- Carries one pole of the mains from the turning cord drum of a vacuum cleaner to a fixed wiper.
- Datum: the drum's axis and the face of its web, which is 2.2 mm thick.
- The web has three slots, 4.8 × 0.9 mm, centred at radius 12.4 mm, at 90, 210 and 330 degrees, long side across the radius.
- Wiper: 4.8 mm wide, rubbing at radius 16.5 mm.
- The other pole's ring begins at radius 23 mm. Keep 4 mm away from it.
- A lead from the cord ends in a 4.8 mm push-on receptacle, on the web's far side.
- Current: 7.8 A (1800 W at 230 V).
- About 17 turns each time the cord is drawn out; dry, some dust.
- 100,000 a year.

The wiper sets the track: from radius 14 to 19 mm it is 5 mm wide, just more than the wiper, and it stays 4 mm from the other pole.

I stamp it from 0.8 mm brass, which conducts well, bends without cracking and is the right thickness for a 4.8 mm push-on tab. The track's section is 5 × 0.8 = 4 mm², so 7.8 A makes only 2 A/mm².

Three tabs are turned up from the inner edge with a 0.8 mm inside radius and pass through the slots. Each has barbs standing 0.4 mm out on both sides. With the ring flat on the web, they snap over its far face with 0.1 mm to spare, so the ring needs no rivets. As the slots are drawn, it can't lie flat: the inside of each bend meets the square outer edge of its slot and holds the ring 0.5 mm off the web, so the barbs stay 0.4 mm short of snapping. So, before ring and drum are made, I ask the drum's designer for a 1 mm × 45° chamfer on that long edge of each slot, on the ring's side of the web. The bend reaches 0.75 mm past the edge, so the chamfer clears it, and 1.2 mm of the web's thickness is left there. The tabs end 8 mm beyond the web, and any of the three can take the lead.

CAD program (CadQuery, mm):

```python
"""Inner slip ring. z = 0 is the face that the wiper rubs; the web's face is at z = 0.8, and the tabs point to +z."""

import cadquery as cq

RINGS, RING_T, TAB_W, TAB_L = {"inner": (14, 19, 12.4), "outer": (23, 28, 29.6)}, 0.8, 4.8, 11  # radii: inside, outside, tabs
TAB_BARB = (0.4, 3.1, 4.6)  # height, shoulder, end of the ramp


def strip(root, tabs, t, r, width, length):
    """Sheet of thickness t from the root out to the tab and up it, bent to the inside radius r."""
    side = t / 2 if root > tabs else -t / 2
    near, far = tabs + side, tabs - side
    return (
        cq.Workplane("XZ")
        .polyline([(root, 0), (far, 0), (far, length), (near, length), (near, t), (root, t)])
        .close()
        .extrude(width / 2, both=True)
        .edges(cq.selectors.NearestToPointSelector((far, 0, 0)))
        .fillet(r + t)
        .edges(cq.selectors.NearestToPointSelector((near, 0, t)))
        .fillet(r)
    )


def slip_ring(inside, outside, tabs):
    """Its three barbed tabs snap through the drum; one takes a core of the cord."""
    root, half, (barb, z0, z1) = inside + 1 if tabs < inside else outside - 1, TAB_W / 2, TAB_BARB
    ring = cq.Workplane("XY").circle(outside).circle(inside).extrude(RING_T)
    barbs = (
        cq.Workplane("YZ", origin=(tabs - RING_T / 2, 0, 0))
        .polyline([(-half - barb, z0), (half + barb, z0), (half, z1), (-half, z1)])
        .close()
        .extrude(RING_T)
    )
    tab = strip(root, tabs, RING_T, RING_T, TAB_W, TAB_L).union(barbs)
    for angle in (90, 210, 330):
        ring = ring.union(tab.rotate((0, 0, 0), (0, 0, 1), angle))
    return ring


result = slip_ring(*RINGS["inner"])
```
